Near the open end of a rectangular tube link, an M6 bolt crosses the tube 19 mm from its end and is tightened to about 6 kN. The two walls it passes are 1.6 mm thick and 22.2 mm apart inside, and would be drawn together without support between them. The tube is 34.9 mm wide inside, and on one link four 3 mm wires pass beside the bolt, so at least 10 mm must stay open there; two supports are needed a year.

The job is to carry the bolt's clamping from wall to wall. A plain tube round the bolt does that, and it slides in from the link's open end. I turn it from 6061 bar, 22.1 mm long: 0.1 mm short of the gap, so that it goes in without force and the walls close on it as the bolt is tightened.

The outside is 12 mm and the bore 6.6 mm. With 0.5 mm chamfers, each end bears on 61 mm², so 6 kN gives about 99 MPa, well below the yield of 6061-T6. A 12 mm tube in the middle also leaves 11.4 mm on each side for the wires.

The part in CadQuery (millimetres):

```python
"""Link spacer. Inside the rear link's top, so that the bolt can't crush the tube."""

import cadquery as cq

CHAMFER = 0.5
CLEAR = {3: 3.4, 4: 4.5, 5: 5.5, 6: 6.6, 8: 9}
LINK_T = 25.4
LINK_WALL = 1.6

LINK_SPACER_L = LINK_T - 2 * LINK_WALL - 0.1
length = LINK_SPACER_L
hole = CLEAR[6]
diameter = 12

tube = (
    cq.Workplane("XY")
    .circle(diameter / 2)
    .extrude(length)
    .faces("<Z or >Z")
    .edges()
    .chamfer(CHAMFER)
    .faces(">Z")
    .workplane()
    .hole(hole)
)

result = tube
```
